One front panel of the robot's controller holds the socket for the teaching pendant, which people plug in and out by hand. It carries no other device.

The panel fills a 16 HP space, 81.28 mm wide, between rail lips 173.6 mm apart and 2.5 mm deep. It should finish flush with them. Datum: the left edge of the space, at half height. The rails have M3 threads at x = 30.48 and 50.80 mm, y = ±82.5 mm.

The socket is a 15-way D-sub. Its rear shell measures 27.6 x 10.9 mm and comes in from the front; its two M3 jack posts are 33.3 mm apart and take the pull of the plug's locking screws. Two M3 x 6 button-head screws sit at x = 11, y = ±70.5 mm, where a card's panel has its handles. 200 a year, indoors.

The rail lips ask for a flush panel, so I take 2.5 mm 5052-H32 sheet and cut it flat by laser. It is 80.88 mm wide and 173.2 mm high, which leaves 0.2 mm of play at each edge. Four 3.4 mm holes match the rails.

The socket stands upright near the left edge, at x = 13, y = 43 mm. Its D-shaped cut-out is 28.3 x 11.6 mm, about 0.35 mm larger than the shell on each side.

The jack posts screw straight into M3 threads in the panel. At 0.5 mm pitch the sheet gives them five turns, so no loose nuts are needed behind it. Two more M3 threads lie at x = 11, y = ±70.5 mm.

CAD program (CadQuery, mm):

```python
"""Pendant panel."""

import math
import cadquery as cq

CLEARANCE = {3: 3.4, 4: 4.5, 5: 5.5, 6: 6.6, 8: 9}
DSUB = {9: (16.3, 25, 31), 15: (24.6, 33.3, 39), 25: (38.4, 47, 53)}  # IEC 60807: shell, screw centres, flange
DSUB_W, DSUB_R = 7.9, 2.5
DSUB_CUT = 1.85
CTL_H = 194
FACE_T = 2.5
HP = 5.08
FACE_H = 173.2
FACE_SCREW_Z = 14.5
FACE_HP = {"power": 16, "pendant": 16, "servo": 12, "I/O": 8, "processor": 8, "rear": 72}
FACE_SCREW_HP = {"power": (6, 10), "pendant": (6, 10), "servo": (2, 10), "I/O": (2, 6), "processor": (2, 6), "rear": (2, 34, 70)}
PENDANT_AT = (13, 43)
HANDLE_X = 11
HANDLE_Y = 70.5
PENDANT_SEATS = [(PENDANT_AT[0], PENDANT_AT[1] + s * DSUB[15][1] / 2) for s in (-1, 1)]
BLANK_SEATS = [(HANDLE_X, s * HANDLE_Y) for s in (-1, 1)]  # the pendant's panel has two screws in place of handles


def face_holes(kind):
    return [(n * HP, s * (CTL_H / 2 - FACE_SCREW_Z)) for n in FACE_SCREW_HP[kind] for s in (-1, 1)]


def mirrored(half):
    """A whole outline from its half at x > 0."""
    return [*half, *[(-x, y) for x, y in reversed(half)]]


def dsub_corners(pins, grow=0.0, x=0, y=0, upright=False):
    """The D of a D-sub shell; its length holds over the rounded corners."""
    a, b = DSUB[pins][0] / 2 + grow + DSUB_R * (math.tan(math.radians(50)) - 1), DSUB_W / 2 + grow
    lean = 2 * b * math.tan(math.radians(10))
    return [(x + (-v if upright else u), y + (u if upright else v)) for u, v in mirrored([(a - lean, -b), (a, b)])]


def face_plate(kind):
    """A blank rack panel."""
    return (
        cq.Workplane("XY")
        .moveTo(FACE_HP[kind] * HP / 2, 0)
        .rect(FACE_HP[kind] * HP - 0.4, FACE_H)
        .extrude(-FACE_T)
        .edges("|Z")
        .fillet(0.5)
        .faces(">Z")
        .workplane(origin=(0, 0, 0))
        .pushPoints(face_holes(kind))
        .hole(CLEARANCE[3])
    )


dsub_opening = (
    cq.Workplane("XY")
    .polyline(dsub_corners(15, DSUB_CUT, *PENDANT_AT, True))
    .close()
    .extrude(-FACE_T)
    .edges("|Z")
    .fillet(DSUB_R)
)

result = (
    face_plate("pendant")
    .cut(dsub_opening)
    .faces(">Z")
    .workplane(origin=(0, 0, 0))
    .pushPoints(PENDANT_SEATS + BLANK_SEATS)
    .hole(3)
)
```
